As a sprayer's tank empties, air enters through a small rubber valve in the filler cap. The valve needs a permanent cover that lets air in and keeps spilled liquid and dirt away.

- Datum: the lid's flat top, at its centre. The lid is polypropylene.
- A ring stands on the lid, 44 mm outside and 10 mm high.
- Inside it are four 3.5 mm air holes on a 7 mm radius, and the valve's stem, 4 mm high.
- The lid is dished, so liquid can stand 7 mm deep round the ring.
- Air flow: 0.25 L/s, or 0.5 L/s if the tank's other vent is blocked. The loss should stay below 500 Pa.
- Chemicals, sun, knocks from canisters.
- 12,000 a year.

Polypropylene is the natural choice, because the cover can then be welded to the polypropylene lid and cannot get lost. It is injection-moulded in one piece without slides. The grade must be stabilised against ultraviolet light, because plain polypropylene turns brittle in the sun.

A skirt with a 44.2 mm bore drops over the lid's ring, which centres it. Its foot is a flat ring almost 3 mm wide for the weld. Welded all round, it keeps out liquid standing on the lid. The weld is ultrasonic. A plain flat foot would melt unevenly and could leak, so a ridge 0.6 mm high runs round its middle: it melts first, all the way round, and the foot then sinks onto the lid. The roof's underside is at 12.5 mm, clear of the 10 mm ring and the valve's stem.

Air comes in through the sides of a chimney 27 mm high. Its top is closed, because spilled liquid and dirt would fall through an opening there, right beside the valve's air holes. Instead a 6 mm hole is drilled straight through the chimney from side to side, 20 mm above the lid. Its lower edge is 17 mm up, well above the 7 mm of liquid that the dish can hold. It is drilled before the cover is welded on, so that no chips reach the valve. Its two mouths give 57 mm² together. At 0.5 L/s the air moves at 9 m/s, which costs roughly 130 Pa. A few drops can still run or blow into a mouth and lie on the lid. Six short ribs stand on the skirt.

The part in FreeCAD (millimetres):

```python
"""Vent knob."""

import math
import FreeCAD as App
import Part
from FreeCAD import Vector

CAST_DRAFT = 2


def sin(degrees):
    return math.sin(math.radians(degrees))


def tan(degrees):
    return math.tan(math.radians(degrees))


VENT_D = 44


def outline(points):
    """A closed wire in XY through corners (u, v), or (u, v, radius) where they are rounded."""
    turns = []
    for before, here, after in zip([points[-1], *points], points, [*points[1:], points[0]]):
        corner = Vector(here[0], here[1], 0)
        if len(here) < 3:
            turns.append([corner])
            continue
        back = (Vector(before[0], before[1], 0) - corner).normalize()
        on = (Vector(after[0], after[1], 0) - corner).normalize()
        half, radius = math.degrees(back.getAngle(on)) / 2, here[2]
        middle = corner + (back + on).normalize() * (radius / sin(half) - radius)
        turns.append([corner + back * (radius / tan(half)), middle, corner + on * (radius / tan(half))])
    edges = []
    for turn, following in zip(turns, [*turns[1:], turns[0]]):
        if len(turn) == 3:
            edges.append(Part.Arc(*turn).toShape())
        edges.append(Part.LineSegment(turn[-1], following[0]).toShape())
    return Part.Wire(edges)


def oblong(width, height, radius, at=(0, 0)):
    return outline([(at[0] + i * width / 2, at[1] + j * height / 2, radius)
                    for i, j in ((1, 1), (-1, 1), (-1, -1), (1, -1))])


def turned(points):
    """A profile of (radius, z) corners revolved about Z."""
    profile = outline(points).rotated(Vector(0, 0, 0), Vector(1, 0, 0), 90)
    return Part.Face(profile).revolve(Vector(0, 0, 0), Vector(0, 0, 1), 360)


r = VENT_D / 2
section = [(r + 0.12, 0), (r + 3, 0), (r + 2.5, 15, 2), (13, 15, 1), (12, 27, 3), (0, 27), (0, 24.5), (9.6, 24.5, 1), (10.6, 12.5, 2), (r, 12.5)]
knob = turned(section)

inset = 12 * tan(CAST_DRAFT)
foot = oblong(5, 4, 1.5, at=(r + 3.5, 0))
top = oblong(5 - 2 * inset, 4 - 2 * inset, 1.5 - inset, at=(r + 3.5, 0)).translated(Vector(0, 0, 12))
lug = Part.makeLoft([foot, top], True, True)
lugs = [lug.rotated(Vector(0, 0, 0), Vector(0, 0, 1), 60 * i) for i in range(6)]
knob = knob.multiFuse(lugs).removeSplitter()

ridge = turned([(r + 1.2, 0), (r + 1.55, -0.6), (r + 1.9, 0)][::-1])  # ridge that starts the ultrasonic weld, drawn unmelted
knob = knob.fuse(ridge).removeSplitter()

# air hole, drilled from side to side after moulding
knob = knob.cut(Part.makeCylinder(3, 30, Vector(0, -15, 20), Vector(0, 1, 0)))

result = knob
Part.show(result)
```
